In a robot's elbow the motor and its gearbox lie on opposite sides of the housing. Design the shaft that links them. Distances run along the common axis from the end face of the motor's shaft.

- A coupling, bore 24 mm with an 8 mm keyway, reaches to 34 mm.
- The housing has a 40 mm passage.
- A lip seal for a 32 mm shaft, 7 mm wide, sits from 99 to 106 mm. It keeps the gearbox's grease out of the dry motor room.
- The gearbox's input sleeve, bore 24 mm with an 8 mm keyway, begins at 115 mm and is closed at 154 mm.
- The shaft is pushed in from the motor's side with its keys fitted, through the seal.
- Peak torque 16 N m at up to 3,300 rpm.
- Yearly need: 150.

Torque does not size this shaft: 16 N m in 24 mm gives about 6 MPa. The two bores and the seal do.

The ends are 23.98 mm and slide into coupling and sleeve. The shaft is 150 mm long, which leaves 2 mm free at each end. Each end has a keyseat for an 8 x 7 x 25 mm key.

The gearbox's key has to pass the seal. Its corners reach 31 mm across. A 32 mm land would stand above them, but a lip for 32 mm is narrower until the shaft spreads it: its lead-in has to start near 29 mm. So the key could nick that lip and let grease into the motor room. The land is therefore 35 mm, which leaves 2.5 mm all round in the housing's passage. The housing's designer is asked for a 35 x 47 x 7 mm seal in place of the one for 32 mm; it fits the same bore. Its lead-in starts at 32 mm, 0.5 mm clear of the key's corners all round. The land runs from 94 to 109 mm, with 5 and 3 mm beyond the seal. Towards the gearbox it tapers to 32 mm, which opens the lip gently.

At 3,300 rpm the lip rubs at 6 m/s. Quenched and tempered 42CrMo4 is turned, and the land is induction-hardened and ground.

The part in FreeCAD (millimetres):

```python
"""A3 shaft. Its z runs towards the gearbox, and z = 0 lies 12 mm beyond the end face of the motor's shaft. The seal's land stands higher than the key."""

import FreeCAD as App
import Part
from FreeCAD import Vector

FIT = 0.04
EDGE = 1
KEY_WIDE, KEY_HIGH, KEY_IN_SHAFT = 8, 7, 4  # DIN 6885 A
A3_SEAL = (35, 47, 7)  # shaft, bore, width; its lip clears the key, which is 31 across the corners
A3_SHAFT_FROM, A3_SHAFT_TO, A3_KEYS, A3_KEY_L, A3_LAND = 10, -140, (-7, -122), 25, (-82, -97)


def turned(*points):
    """The turned piece whose half section runs through (radius, z) corners."""
    outline = [Vector(r, 0, z) for r, z in points]
    half_section = Part.Face(Part.makePolygon(outline + outline[:1]))
    return half_section.revolve(Vector(0, 0, 0), Vector(0, 0, 1), 360)


def key_shape(shaft, z, length):
    x = shaft / 2 - KEY_IN_SHAFT
    r = KEY_WIDE / 2
    low, high = z - length / 2 + r, z + length / 2 - r
    slot = Part.Wire([
        Part.LineSegment(Vector(x, -r, low), Vector(x, -r, high)).toShape(),
        Part.Arc(Vector(x, -r, high), Vector(x, 0, high + r), Vector(x, r, high)).toShape(),
        Part.LineSegment(Vector(x, r, high), Vector(x, r, low)).toShape(),
        Part.Arc(Vector(x, r, low), Vector(x, 0, low - r), Vector(x, -r, low)).toShape(),
    ])
    return Part.Face(slot).extrude(Vector(KEY_HIGH, 0, 0))


shaft, land, (start, end) = 24, A3_SEAL[0] / 2, A3_LAND
radius = (shaft - FIT / 2) / 2
bar = turned(
    (0, -A3_SHAFT_FROM),
    (radius - EDGE, -A3_SHAFT_FROM),
    (radius, -A3_SHAFT_FROM + EDGE),
    (radius, -start),
    (land - EDGE, -start),
    (land, -start + EDGE),
    (land, -end),
    (land - 1.5, 4 - end),
    (radius, 4 - end),
    (radius, -A3_SHAFT_TO - EDGE),
    (radius - EDGE, -A3_SHAFT_TO),
    (0, -A3_SHAFT_TO),
)
for x in A3_KEYS:
    bar = bar.cut(key_shape(shaft, -x, A3_KEY_L))

result = bar
Part.show(result)
```
